This pin carries a caster wheel in its fork, under the nose of a robot that works on wet lawns. Measured from the wheel's middle plane, the wheel's two 608 ball bearings, with 8 mm bores, lie between 8 and 15 mm on each side, each followed by a 1.6 mm washer. The fork's cheeks start at 16.8 mm and end at 20.8, and have 8.1 mm holes in line. 

The pin stands still while the wheel turns. A drop off a kerb puts 530 N on the wheel. A dealer has to change the wheel by hand, with no press, and the pin must not work its way out. The machine has two, so we need 60,000 a year.

The bearings' bore sets the diameter. Under 530 N each bearing passes on 265 N, 7.3 mm from the middle of its cheek: 1.9 N m, or about 39 MPa in an 8 mm pin. Stainless 304 bears that easily and doesn't rust in wet grass.

At 60,000 a year I cold head it from wire, which makes the 13 x 2.5 mm head without waste. Heading alone isn't accurate enough for a bearing seat, so the shank is then ground to 7.98 mm, an f7 fit that slides through both bearings by hand.

An E-clip keeps it in. Its groove is 7 mm across and 0.95 wide, and starts 41.8 mm under the head, just over the width across the cheeks, so the fork isn't pinched. It lies outside the cheek, where the pin isn't bent. The shank runs on to 45.8 mm and ends in a 0.4 mm chamfer that finds the bores.

CAD program (build123d, mm):

```python
"""Spindle."""

import math
from build123d import *

FORK_T = 4
FORK_GAP = 33.4
CASTER_PIN = 8
CASTER_HEAD = (13, 2.5)
CLIP_GROOVE = 7
CLIP_T = 0.9
SPINDLE_D = CASTER_PIN - 0.02  # f7: it slides by hand through the fork and both bearings, and a clip keeps it
SPINDLE_GRIP = FORK_GAP + 2 * FORK_T + 0.4


def outline(corners, inset=0, z=0):
    """A closed wire through corners, each rounded by its radius, and drawn in by inset."""
    spots = [Vector(c[0], c[1], z) for c in corners]
    hand = math.copysign(1, sum(a.X * b.Y - b.X * a.Y for a, b in zip(spots, spots[1:] + spots[:1])))
    bends = []
    for k, spot in enumerate(spots):
        come, go = (spot - spots[k - 1]).normalized(), (spots[(k + 1) % len(spots)] - spot).normalized()
        turn = math.atan2(come.cross(go).Z, come.dot(go))
        left = Vector(0, 0, 1).cross(come + go).normalized()
        spot = spot + left * (hand * inset / math.cos(turn / 2))
        r = corners[k][2] if len(corners[k]) > 2 else 0
        r = r and max(r - inset * hand * math.copysign(1, turn), 0.2)
        reach = r * abs(math.tan(turn / 2))
        bends.append((spot - come * reach, spot + left * math.copysign(r / math.cos(turn / 2) - r, turn), spot + go * reach))
    edges = []
    for (a, m, b), after in zip(bends, bends[1:] + bends[:1]):
        edges += [Edge.make_three_point_arc(a, m, b)] if (a - b).length > 1e-6 else []
        edges += [Edge.make_line(b, after[0])] if (b - after[0]).length > 1e-6 else []
    return Wire(edges)


def section(corners):
    """A face to revolve about z, from corners (r, z)."""
    return Plane.XZ * Face(outline(corners))


def headed(d, length, head_d, head_h, groove=None):
    """A pin that hangs from its head's underside at z = 0; groove: its diameter, width and distance from the head."""
    corners = [(0, head_h), (head_d / 2, head_h, 0.5), (head_d / 2, 0), (d / 2, 0)]
    if groove:
        across_, wide, at = groove
        corners += [(d / 2, -at), (across_ / 2, -at), (across_ / 2, -at - wide), (d / 2, -at - wide)]
    with BuildPart() as part:
        revolve(section(corners + [(d / 2, 0.4 - length), (d / 2 - 0.4, -length), (0, -length)]), Axis.Z)
    return part.part


def caster_pin_sizes(d, grip):
    return d, grip + 4, *CASTER_HEAD, (CLIP_GROOVE, CLIP_T + 0.05, grip)


result = headed(*caster_pin_sizes(SPINDLE_D, SPINDLE_GRIP))
```
